- Front half of a small brake motor's frame: ties motor and brake to a robot arm and leads their heat into it. 10,000 a year.
- Datum: mounting face, z toward the rear.
- Arm: 27 mm H7 bore, 7 deep, with reducer grease beyond; four M2.5 cap screws on a 33.5 circle at 0, 90, 180 and 270°, put in from behind.
- O-ring between housing and arm's bore: 25 inside, 1 mm cord, NBR.
- Bearing: 15 outside, z -3 to 2; 6 mm shaft.
- Brake: 25.4 round, standing at z 4, with a 15 mm nose down to z 2 that centres it; three M1.6 screws on a 22 circle at 40, 160 and 280°, ending at z -1.
- Stator: 27.5 round, from z 36.8 rearward, with a key 11.5 wide reaching 13.9 from the axis at 180°; its insulator, 25.3 round, reaches forward to z 33.2.
- Four M2 tie screws on a 32.5 circle at 45° to the mounting screws, ending at z 32.6.
- Two 1.2 mm leads leave at 0°, near z 33, through a rubber lead guide 5 wide that fills the wall from z 30.8 rearward.
- Torque: 0.29 N m from the brake.
- Everything inside a 42 mm round.

The M2.5 heads reach in to 14.5 mm from the axis, so the body is square, with its flats under the screws: 28 mm at the rear, 28.6 at the flange after 0.5° of draft.

At this volume it is die cast in A380, which carries heat well. Bearing seat, brake room, stator spigot and the pilot with its groove are then turned, since they must share one axis. The spigot's wall would be 0.23 mm at the middle of each flat, so it is cut away there over 11.6 mm. One of these gaps takes the stator's key.

The floor is 8 mm thick under the brake screws. Their holes end 1.1 mm short of the front, so grease cannot follow the threads. Between them, pockets 4 mm deep even out the casting's thickness. An O-ring groove, 25.4 mm across and 1.5 wide, seals the pilot. The lead slot is open to the rear, so finished leads can be laid in.

CAD program (CadQuery, mm):

```python
"""Front housing."""

from math import cos, radians, sin, tan
import cadquery as cq

SQUARE, CORNER_D, BLEND_R = 28, 36.8, 2  # across flats and corners, beside the stator; the blend between them
DRAFT = 0.5  # of the flats, degrees
CORE_DRAFT, CAST_R = 2, 0.8  # half the floor pockets' draft, degrees; the radius round their bottom
LEAD_IN, EDGE_BREAK = 0.3, 0.3
SPIGOT_DEPTH, SPIGOT_PLAY, SPIGOT_GAP = 1.2, 0.04, 11.6  # the spigot is cut away over each flat
TIE_PCD, TIE_ANGLE, TIE_SCREWS = 32.5, 45, 4
M2, M1_6 = (2, 0.4), (1.6, 0.35)  # diameter, pitch
TAP_RUN_OUT = 3  # pitches drilled beyond a thread
FRONT_L = 38
FLANGE_D, FLANGE_T = 37.5, 4
MOUNT_PCD, MOUNT_HOLE_D, MOUNT_HOLES = 33.5, 2.7, 4  # ISO 273 fine, for M2.5
PILOT_D, PILOT_L = 27, 6  # h7, for the arm's bore
GROOVE_D, GROOVE_W, GROOVE_Z = 25.4, 1.5, -4.2  # radial seal, ISO 3601-2: a fifth of the cord is squeezed
RECESS_D, RECESS_Z = 24, -4
SHAFT_HOLE_D = 10
BRAKE_ROOM_D = 25.8
FLOOR_POCKET_PCD, FLOOR_POCKET_W, FLOOR_POCKET_DEPTH, FLOOR_POCKET_ARC = 20.7, 2.6, 4, 76  # even out the floor's thickness
TIE_THREAD_L = 6.2
BRAKE_SLOT_W, BRAKE_SLOT_Z = 5, 30.8  # under the lead guide
FRONT_BEARING, FRONT_BEARING_Z = (6, 15, 5, 8.9), -3  # 696 with rubber seals
STATOR_D = 27.5
STACK_Z = FRONT_L - SPIGOT_DEPTH
POCKET_DRAFT = 1
BRAKE_PCD = 22
BRAKE_SETS = 3
BRAKE_MOUNT_ANGLE = 40
BRAKE_MOUNT_THREAD_L = 5.6


def slope(angle):
    return tan(radians(angle))


def turned(points):
    """A turned shape, from (radius, z) points."""
    return cq.Workplane("XZ").polyline(points).close().revolve(360, (0, 0, 0), (0, 1, 0))


def ring(outside, bore, length, z=0):
    return cq.Workplane("XY").workplane(offset=z).circle(outside / 2).circle(bore / 2).extrude(length)


def drill_depth(thread, length):
    """To the point of the tap drill."""
    d, pitch = thread
    return length + TAP_RUN_OUT * pitch + (d - pitch) / 2 / slope(70)


def tapped_hole(thread, length):
    """What drill and tap take out, from z = 0 downward."""
    d, pitch = thread
    core = (d - pitch) / 2
    return turned([(0, 0), (d / 2, 0), (d / 2, -length), (core, -length), (core, -length - TAP_RUN_OUT * pitch), (0, -drill_depth(thread, length))]).val()


def barrel(length, z, extra=0):
    """The square body with bevelled, blended corners, narrowing from z by its draft; extra widens it there."""
    square = (
        cq.Sketch()
        .rect(SQUARE + 2 * extra, SQUARE + 2 * extra)
        .circle(CORNER_D / 2 + extra, mode="i")
        .vertices()
        .fillet(BLEND_R + extra)
    )
    return cq.Workplane("XY", origin=(0, 0, z)).placeSketch(square).extrude(length, taper=DRAFT)


def lead_slot(width, closed_z, open_z, start=9, reach=7):
    """A cast slot through the +x wall, round at closed_z and widening upward to open_z."""
    mouth = width / 2 + (open_z + 0 - closed_z) * slope(POCKET_DRAFT)
    return (
        cq.Workplane("YZ")
        .workplane(offset=start)
        .polyline([(-width / 2, closed_z), (width / 2, closed_z), (mouth, open_z + 2), (-mouth, open_z + 2)])
        .close()
        .extrude(reach)
        .edges("|X")
        .edges("<Z")
        .fillet(1.5)
    )


def spigot_gaps(face_z, way):
    """Takes the spigot's thin wall away over the four flats, along way from a housing's face, and breaks the lugs' edges."""
    side = [(SPIGOT_GAP / 2 + EDGE_BREAK, face_z), (SPIGOT_GAP / 2, face_z + way * EDGE_BREAK), (SPIGOT_GAP / 2, face_z + way * SPIGOT_DEPTH)]
    points = side + [(-x, z) for x, z in reversed(side)]
    across_y = cq.Workplane("XZ").polyline(points).close().extrude(FLANGE_D / 2, both=True)
    across_x = cq.Workplane("YZ").polyline(points).close().extrude(FLANGE_D / 2, both=True)
    return across_y.union(across_x)


def floor_pocket(start):
    """A cored pocket between two of the brake's three screws, its arc beginning at the angle start."""
    middle, top, depth = FLOOR_POCKET_PCD / 2, FLOOR_POCKET_W / 2, FLOOR_POCKET_DEPTH
    draft = radians(2 * CORE_DRAFT)
    # the round between wall and bottom: its centre, its end on the wall and its middle
    flat = top - (depth - CAST_R) * tan(draft) - CAST_R / cos(draft)
    wall = (flat + CAST_R * cos(draft), CAST_R * (1 - sin(draft)))
    halfway = radians(45) + draft / 2
    mid = (flat + CAST_R * cos(halfway), CAST_R * (1 - sin(halfway)))

    section = cq.Workplane("XZ", origin=(middle, 0, FLANGE_T - depth))
    bend = (
        section.moveTo(-top, depth)
        .lineTo(-wall[0], wall[1])
        .threePointArc((-mid[0], mid[1]), (-flat, 0))
        .lineTo(flat, 0)
        .threePointArc(mid, wall)
        .lineTo(top, depth)
        .close()
        .revolve(FLOOR_POCKET_ARC, (-middle, 0, 0), (-middle, 1, 0))
    )
    end = (
        cq.Workplane("XZ", origin=(middle, 0, FLANGE_T - depth))
        .moveTo(-top, depth)
        .lineTo(-wall[0], wall[1])
        .threePointArc((-mid[0], mid[1]), (-flat, 0))
        .lineTo(0, 0)
        .lineTo(0, depth)
        .close()
        .revolve(180, (0, 0, 0), (0, 1, 0))
    )
    far_end = end.mirror("XZ").rotate((0, 0, 0), (0, 0, 1), FLOOR_POCKET_ARC)
    return bend.union(end).union(far_end).rotate((0, 0, 0), (0, 0, 1), start)


FRONT_OUTSIDE = [(PILOT_D / 2 - LEAD_IN, -PILOT_L), (PILOT_D / 2, -PILOT_L + 2 * LEAD_IN), (PILOT_D / 2, 0), (FLANGE_D / 2 - LEAD_IN, 0), (FLANGE_D / 2, LEAD_IN), (FLANGE_D / 2, FLANGE_T)]
FRONT_RECESS = [(RECESS_D / 2, RECESS_Z), (RECESS_D / 2, -PILOT_L + LEAD_IN), (RECESS_D / 2 + LEAD_IN, -PILOT_L)]
SPIGOT_R = (STATOR_D + SPIGOT_PLAY) / 2
FRONT_BORE = [(SPIGOT_R + LEAD_IN, FRONT_L), (SPIGOT_R, FRONT_L - LEAD_IN), (SPIGOT_R, STACK_Z), (BRAKE_ROOM_D / 2, STACK_Z), (BRAKE_ROOM_D / 2, FLANGE_T),
              (FRONT_BEARING[1] / 2 + LEAD_IN, FLANGE_T), (FRONT_BEARING[1] / 2, FLANGE_T - LEAD_IN), (FRONT_BEARING[1] / 2, FRONT_BEARING_Z), (SHAFT_HOLE_D / 2, FRONT_BEARING_Z), (SHAFT_HOLE_D / 2, RECESS_Z)]

housing = (
    turned([(0, RECESS_Z), *FRONT_RECESS, *FRONT_OUTSIDE, (0, FLANGE_T)])
    .union(barrel(FRONT_L - FLANGE_T, FLANGE_T, (FRONT_L - FLANGE_T) * slope(DRAFT)))
    .faces(">Z")
    .edges()
    .chamfer(EDGE_BREAK)
    .cut(turned([(0, FRONT_L), *FRONT_BORE, (0, RECESS_Z)]))
    .cut(ring(PILOT_D + 1, GROOVE_D, GROOVE_W, GROOVE_Z))
)
for k in range(BRAKE_SETS):
    housing = housing.cut(floor_pocket(BRAKE_MOUNT_ANGLE + (k + 0.5) * 360 / BRAKE_SETS - FLOOR_POCKET_ARC / 2))
housing = housing.cut(lead_slot(BRAKE_SLOT_W, BRAKE_SLOT_Z, FRONT_L)).cut(spigot_gaps(FRONT_L, -1))

mount_holes = (
    cq.Workplane("XY")
    .polarArray(MOUNT_PCD / 2, 0, 360, MOUNT_HOLES)
    .circle(MOUNT_HOLE_D / 2)
    .extrude(FLANGE_T)
)
tie_hole = tapped_hole(M2, TIE_THREAD_L)
tie_holes = (
    cq.Workplane("XY", origin=(0, 0, FRONT_L))
    .polarArray(TIE_PCD / 2, TIE_ANGLE, 360, TIE_SCREWS)
    .eachpoint(lambda loc: tie_hole.moved(loc), True)
)
brake_hole = tapped_hole(M1_6, BRAKE_MOUNT_THREAD_L)
brake_holes = (
    cq.Workplane("XY", origin=(0, 0, FLANGE_T))
    .polarArray(BRAKE_PCD / 2, BRAKE_MOUNT_ANGLE, 360, BRAKE_SETS)
    .eachpoint(lambda loc: brake_hole.moved(loc), True)
)

result = housing.cut(mount_holes).cut(tie_holes).cut(brake_holes)
```
